A replaceable 100 A fuse link hangs inside the tube of an outdoor cutout. Its top piece holds the link up and brings the current in. Heights are from the end face of the tube's threaded neck.

- The top must suit holders for the 19 mm button of IEEE C37.42. Here it rests on the neck, which has a 13 mm bore, and a screwed cap clamps it from above.
- Below, it holds two wires: a 1.6 mm silver element on the axis and a 0.8 mm stainless strain wire 1.7 mm to one side. Their upper ends are 14 mm down, and the next 6 mm of their length is for gripping.
- A fibre sleeve, 9.6 mm inside, is pushed on from below and glued, with its top at the neck's face.
- The wires pull down with 15 to 40 N for years.
- It carries 100 A continuously.
- 30,000 a year are needed for new cutouts.

Copper suits both duties here: it carries the current with little loss, and it is soft enough to be crimped on the wires. The shape is a stepped pin with a wide head, so I cold head it from 9.5 mm wire. The head, 19 x 2.5 mm, uses 10 mm of that wire. This is about one diameter, short enough to upset without buckling.

The head overlaps the neck's bore by 3 mm all round, which gives the cap a ring to clamp against. The 9.5 mm shank runs 14 mm down and leaves 0.05 mm of glue round it inside the sleeve.

Below the shank a nipple, 6 mm across and 6 mm long, takes the wires in holes 0.1 mm over their size. It is thinner than the shank so that it closes easily, and so that the crimped metal stays clear of the sleeve. At its holes 25.4 mm² of copper remains, or 100 / 25.4 = 3.9 A/mm². Tin keeps the contact faces from tarnishing.

The model, in build123d:

```python
"""Link button."""

from build123d import *

BUTTON_D, BUTTON_H, SHANK_D, SHANK_L = 19, 2.5, 9.5, 20
ELEMENT_D = 1.6
ELEMENT_GRIP = 6
STRAIN_D, STRAIN_X, WIRE_PLAY, NIPPLE_D = 0.8, 1.7, 0.1, 6  # a strain wire beside the element bears the pull; both are crimped in the thin nipple
UPWARD, DOWNWARD = (Align.CENTER, Align.CENTER, Align.MIN), (Align.CENTER, Align.CENTER, Align.MAX)
LINK_WIRES = [(0, ELEMENT_D), (-STRAIN_X, STRAIN_D)]


def nipple():
    """The button's lower end, which is closed on the link's two wires."""
    with BuildPart() as part:
        Cylinder(NIPPLE_D / 2, ELEMENT_GRIP, align=UPWARD)
        for x, d in LINK_WIRES:
            with Locations((x, 0)):
                Hole((d + WIRE_PLAY) / 2)
    return part.part


with BuildPart() as button:
    Cylinder(BUTTON_D / 2, BUTTON_H, align=UPWARD)
    Cylinder(SHANK_D / 2, SHANK_L - ELEMENT_GRIP, align=DOWNWARD)
    add(Pos(0, 0, -SHANK_L) * nipple())

result = button.part
```
